One person lifts a 21 kg rod reel by this part, and may snatch it up with 400 N. Heights are from the floor, distances from the reel's middle plane. At the front it stands on a steel block whose top is centred 71 mm out and 396 mm up, and is tilted so that a square-ended bar leans 14° outward. At the back it meets the apex of the stand's far loop, a 19 mm tube bent there to a 60 mm radius; its middle is level, 131 mm out and 617 mm up. Between them turns the reel's cage, 674 mm across and 108 mm wide at its rim, on an axle 375 mm up. Foam tape wound to 33 mm makes the grip over the cage, and a hook of 8 mm bar for 0.7 kg of cable joins its outside at the front. The reel may be 900 mm high; it lives outdoors, and 200 are built a year.

Fingers need room above a cage whose top is 712 mm up. The tube's middle therefore runs at 773 mm, which leaves 44 mm between the 33 mm grip and the spokes.

It is one length of 19 x 1.5 mm S235 tube with three bends of 50 mm radius, welded at both ends. The riser leaves its block square, so it leans out 14° and passes the cage's spokes with over 70 mm to spare. At the back the tube drops steeply, then bends the other way to reach the loop's apex at 45°. That end is cut to a 19 mm saddle, so the weld runs round a close joint. The saddle is straight and the loop curves away under it, which leaves gaps of less than 1 mm for the weld to fill.

The worst load is 400 N straight above the front foot. The riser's outermost point is 80 mm from that line: 32 N m over 335 mm³ gives 96 MPa, against a yield of 235.

Both ends are welded shut, so a 3 mm vent sits 25 mm from the lower one. It is on the leaning riser's upper side, where an open hole would let rain run in, and about 5 ml of water could stand below it and rust the tube. So once the paint has cured and the tube is dry inside, the hole is closed with black polyurethane sealant, pressed in until it spreads behind the wall.

CAD program (build123d, mm):

```python
"""Handle. The origin is the middle of its lower end, on the block: +X runs up the leaning riser, +Y toward the back of the reel."""

import math
from build123d import *

UP = (Align.CENTER, Align.CENTER, Align.MIN)


def sin(degrees):
    return math.sin(math.radians(degrees))


def cos(degrees):
    return math.cos(math.radians(degrees))


def tan(degrees):
    return math.tan(math.radians(degrees))


TUBE_D = 19
TUBE_WALL = 1.5
TUBE_BEND = 60
VENT_D, VENT_AT = 3, 25  # lets hot air out while the ends are welded shut; closed with sealant after painting, to keep rain out
HUB_HEIGHT, FOOT_Y = 375, 131
FAR_FOOT, FAR_LEG, FAR_SLOPE, GABLE_SLOPE = 208, 340, 83, 42
GABLE = (FAR_FOOT - FAR_LEG * cos(FAR_SLOPE)) / cos(GABLE_SLOPE)
FAR_TOP = TUBE_D / 2 + 2 * TUBE_BEND + FAR_LEG * sin(FAR_SLOPE) + GABLE * sin(GABLE_SLOPE)  # middle of the apex
BLOCK_Y = -71
BLOCK_TOP = 21
HANDLE_TOP, HANDLE_FAR, HANDLE_BEND = 773, 72, 50
RISER_LEAN, DROP_LEAN, TAIL_LEAN, COPE_SHORT = 14, 10, 45, 4
RISER = (HANDLE_TOP - HUB_HEIGHT - BLOCK_TOP) / cos(RISER_LEAN)  # corner to corner, like the next three
BRIDGE = HANDLE_FAR - BLOCK_Y + RISER * sin(RISER_LEAN)
DROP = ((HANDLE_TOP - FAR_TOP) * sin(TAIL_LEAN) - (FOOT_Y - HANDLE_FAR) * cos(TAIL_LEAN)) / sin(TAIL_LEAN - DROP_LEAN)
TAIL = (FOOT_Y - HANDLE_FAR - DROP * sin(DROP_LEAN)) / sin(TAIL_LEAN)
HANDLE_TURNS = (90 + RISER_LEAN, 90 - DROP_LEAN, DROP_LEAN - TAIL_LEAN)
SETBACKS = [HANDLE_BEND * tan(abs(turn) / 2) for turn in HANDLE_TURNS]
HANDLE_PATH = [RISER - SETBACKS[0], (HANDLE_TURNS[0], HANDLE_BEND), BRIDGE - SETBACKS[0] - SETBACKS[1], (HANDLE_TURNS[1], HANDLE_BEND),
               DROP - SETBACKS[1] - SETBACKS[2], (HANDLE_TURNS[2], HANDLE_BEND), TAIL - SETBACKS[2] - COPE_SHORT]


def centre_line(path):
    """The line of a bent bar: from the origin along +X, bending in the XY plane."""
    at, heading = Vector(0, 0), Vector(1, 0)
    with BuildLine() as line:
        for step in path:
            leg = JernArc(at, heading, step[1], step[0]) if isinstance(step, tuple) else Line(at, at + heading * step)
            at, heading = leg @ 1, leg % 1
    return line.wire()


def bent(path, d, bore=0):
    with BuildPart() as bar:
        with BuildSketch(Plane.YZ):
            Circle(d / 2)
            if bore:
                Circle(bore / 2, mode=Mode.SUBTRACT)
        sweep(path=centre_line(path))
    return bar.part


def bent_tube(path, vent_side):
    with BuildPart() as tube:
        add(bent(path, TUBE_D, TUBE_D - 2 * TUBE_WALL))
        with Locations(Location((VENT_AT, 0, 0), (-90 * vent_side, 0, 0))):
            Cylinder(VENT_D / 2, TUBE_D, align=UP, mode=Mode.SUBTRACT)
    return tube.part


def cope_centre():
    line = centre_line(HANDLE_PATH)
    return line @ 1 + (line % 1) * COPE_SHORT


with BuildPart() as handle:
    add(bent_tube(HANDLE_PATH, 1))
    with Locations(cope_centre()):  # saddle on the far loop
        Cylinder(TUBE_D / 2, 2 * TUBE_D, mode=Mode.SUBTRACT)

result = handle.part
```
